To lock a milling machine's saddle, the operator turns an M12 bolt by its handle, and a loose piece ahead of the bolt passes the push on to the back of the slide's iron gib. The piece lies in a level hole of 10.2 mm; from the bolt's tip in its tight position it is just over 63.3 mm along the axis to the gib's back, which is ground, slopes at 55 degrees from level and tapers by 1 in 100 along the slide. Hand tightening gives about 10 N m, release takes less than 0.5 mm of movement, the gib must not be marked, and one is fitted to each of 2,500 machines a year.

If the steel bolt turned directly on the gib it would score the ground back and touch it only at an edge. A brass pin between them doesn't turn, and being softer than the iron it takes the wear itself.

Its far end is cut to the gib's slope, so the whole end bears. The taper needs no cut of its own: the loose round piece turns in its hole by 0.01 x tan 55° = 0.014 rad, or 0.8 degrees, and lies flat on the back. The slope makes it 63.3 mm long on the axis, 66.8 mm on the longer side and 59.8 mm on the shorter. The matching slopes also keep it from rotating with the bolt.

At 10 mm it uses drawn rod at its bought diameter, with 0.2 mm of play in the hole, so it slides freely. The lathe only faces and chamfers the ends, and the slope is then milled.

A torque of 10 N m on an M12 thread pushes with about 10 / (0.2 x 0.012) = 4.2 kN. Over the 78.5 mm² section that is 53 MPa, which brass bears without swelling in its hole.

The model, in FreeCAD:

```python
"""Saddle lock plunger, along z from the bolt's tip; in the machine it lies level, with -x down."""

from math import radians, tan
import FreeCAD as App
import Part
from FreeCAD import Vector

WAY_H = 30
WAY_ANGLE = 55
WAY_PLAY = 0.04
WAY_SLOPE = 1 / tan(radians(WAY_ANGLE))
KNEE_WAY = 79
GIB_T = 12
GIB_TAPER = 0.01
SADDLE_FRONT = 170
SADDLE_LOCK_X = 80
SADDLE_LOCK_Y = -222
LOCK_SHANK = 58
PLUNGER_HOLE = 10.2


def way_half(root, height):
    return root + height * WAY_SLOPE


def gib_back(root, along, height=WAY_H / 2):
    """How far a taper gib's back lies from the middle of its dovetail."""
    return way_half(root, height) + WAY_PLAY + GIB_T - along * GIB_TAPER


def slanted_end(length, half):
    """What is cut from a plunger, seen along y, to give its end the dovetail's slope."""
    return [(-half, length + half * WAY_SLOPE), (half, length - half * WAY_SLOPE), (half, length + 2 * half), (-half, length + 2 * half)]


SADDLE_PLUNGER_L = -SADDLE_LOCK_Y - LOCK_SHANK - gib_back(KNEE_WAY, SADDLE_FRONT - SADDLE_LOCK_X - 4)
length = SADDLE_PLUNGER_L
edge = 0.5

plunger = Part.makeCylinder((PLUNGER_HOLE - 0.2) / 2, round(length) + 5)
plunger = plunger.makeChamfer(edge, [e for e in plunger.Edges if e.CenterOfMass.z < 0.1])

corners = [Vector(x, -7, z) for x, z in slanted_end(length, 7)]
end = Part.Face(Part.makePolygon(corners + corners[:1])).extrude(Vector(0, 14, 0))

result = plunger.cut(end)
Part.show(result)
```
